Design the cover of a small box that holds a toy robot's main switch. A child works it with a fingertip.

Datum: the box's middle, z=0 at its seam, lid upward. The base is 31.8 x 39.8 mm, x by y. A 28 x 26 board lies in it, centred at y=-5, with its top at z=0; the lid has to hold it down. Two 2.2 x 8 screws go down through lid and board into the base at (±10, -5) and should end at about z=-6.

On the board stands a slide switch at (0, 2), 8.6 x 4.4 and 4.5 high. Its lever, 2 x 1.5, reaches z=9.5 and moves 1 mm either way in x. A lead socket, 5.9 wide and 4.8 high, ends flush with the wall at y=-19.9, x=0.

The base has kit holes, 4.9 mm, at (±12, 16), which should run on through. Indoor use, 50,000 a year.

The lever sets the height. It ends at z=9.5, so a lid 7.9 mm high leaves 1.6 mm for a fingertip, while knocks from the side mostly meet the lid. The slot is 5 x 2.5 mm and clears the lever by 0.5 all round, at both ends of its travel.

I injection mould it in ABS, 1.6 mm thick on top and 1.5 mm at the sides. That leaves 6.3 mm inside, enough for switch and socket.

Two 6.4 mm bosses come down to z=0 and press the board onto the base, so the same two screws close the box and hold the board. Their heads sink into 4.6 mm wells and bear at z=2.2, which brings the tips to z=-5.8.

The socket's notch is open at the seam, 6.2 x 4.9 mm, so the lid drops over it after soldering. Behind the cavity a thicker end carries the two kit holes, with a pocket between them to keep the wall even.

CAD program (CadQuery, mm):

```python
"""Switch lid."""

from math import radians, tan
import cadquery as cq

PITCH = 8
HALF = PITCH / 2
SHY = 0.1  # the outer sides and the top stand this far inside the nominal 32 x 40 x 8
BORE, COUNTERBORE, SEAT = 4.9, 6.5, 0.8  # pin hole; SEAT is the counterbore's depth
DRAFT = 0.6
SHALLOW = 2.5
SLOPE = tan(radians(DRAFT))
SCREW_CLEAR = 2.4
SCREW_HEAD_ROOM = 4.6
SWITCH_SOCKET_W = 5.9
SOCKET_H = 4.8
SWITCH_BOX = (32, 40)
SWITCH_WALL = 1.6
SWITCH_BOARD_Y, SWITCH_SCREW_X, SWITCH_Y, SWITCH_EARS = -5, 10, 2, [(12, 16), (-12, 16)]


def facing_down(z):
    """A workplane at height z that extrudes downward, its y along the part's y."""
    return cq.Workplane(cq.Plane(origin=(0, 0, z), xDir=(-1, 0, 0), normal=(0, 0, -1)))


def rounded_block(width, v0, v1, radius, height):
    """A drafted block on z = 0, centred in x, from v0 to v1 in y."""
    sketch = (
        cq.Sketch()
        .push([(0, (v0 + v1) / 2)])
        .rect(width, v1 - v0)
        .reset()
        .vertices()
        .fillet(radius)
    )
    return cq.Workplane("XY").placeSketch(sketch).extrude(height, taper=DRAFT)


def pin_hole(bore=BORE):
    """A through hole about the origin, counterbored at both ends and narrowest where the core pins meet."""
    r, floor = COUNTERBORE / 2, HALF - SEAT
    upper = [(bore / 2 + SLOPE * floor, floor), (r - 0.03, floor), (r, HALF + 0.05), (0, HALF + 0.05)]
    profile = [*[(x, -z) for x, z in upper[::-1]], (bore / 2, 0), *upper]
    return cq.Workplane("XZ").polyline(profile).close().revolve(360, (0, 0, 0), (0, 1, 0))


w, h = SWITCH_BOX
screws, end = [(s * SWITCH_SCREW_X, SWITCH_BOARD_Y) for s in (1, -1)], -h / 2
inside = PITCH - SHY - SWITCH_WALL

# A shell of the switch box, from the seam at z = 0 up, with both fixing holes
lid = (
    rounded_block(w - 2 * SHY, SHY - h / 2, h / 2 - SHY, 2, PITCH - SHY)
    .cut(rounded_block(w - 2 * SWITCH_WALL, SWITCH_WALL - h / 2, h / 2 - PITCH, 0.6, inside))
    .cut(rounded_block(2 * (PITCH - 1), h / 2 - PITCH + 1.4, h / 2 - SWITCH_WALL, 0.6, inside))
    .union(facing_down(PITCH - 1).pushPoints(screws).circle(6.4 / 2).extrude(PITCH - 1, taper=DRAFT))
)
for x, y in SWITCH_EARS:
    lid = lid.cut(pin_hole().translate((x, y, HALF)))

# Screw holes, switch slot and socket opening
lid = (
    lid.cut(facing_down(PITCH).pushPoints(screws).circle(SCREW_HEAD_ROOM / 2).extrude(PITCH - 2.2, taper=DRAFT))
    .cut(cq.Workplane("XY").pushPoints(screws).circle(SCREW_CLEAR / 2).extrude(HALF))
    .cut(facing_down(PITCH).center(0, SWITCH_Y).rect(5, 2.5).extrude(SHALLOW))
    .cut(
        cq.Workplane("XY")
        .center(0, end + 0.5)
        .rect(SWITCH_SOCKET_W + 0.3, 3)
        .extrude(SOCKET_H + 0.1, taper=DRAFT)
    )
)

result = lid
```
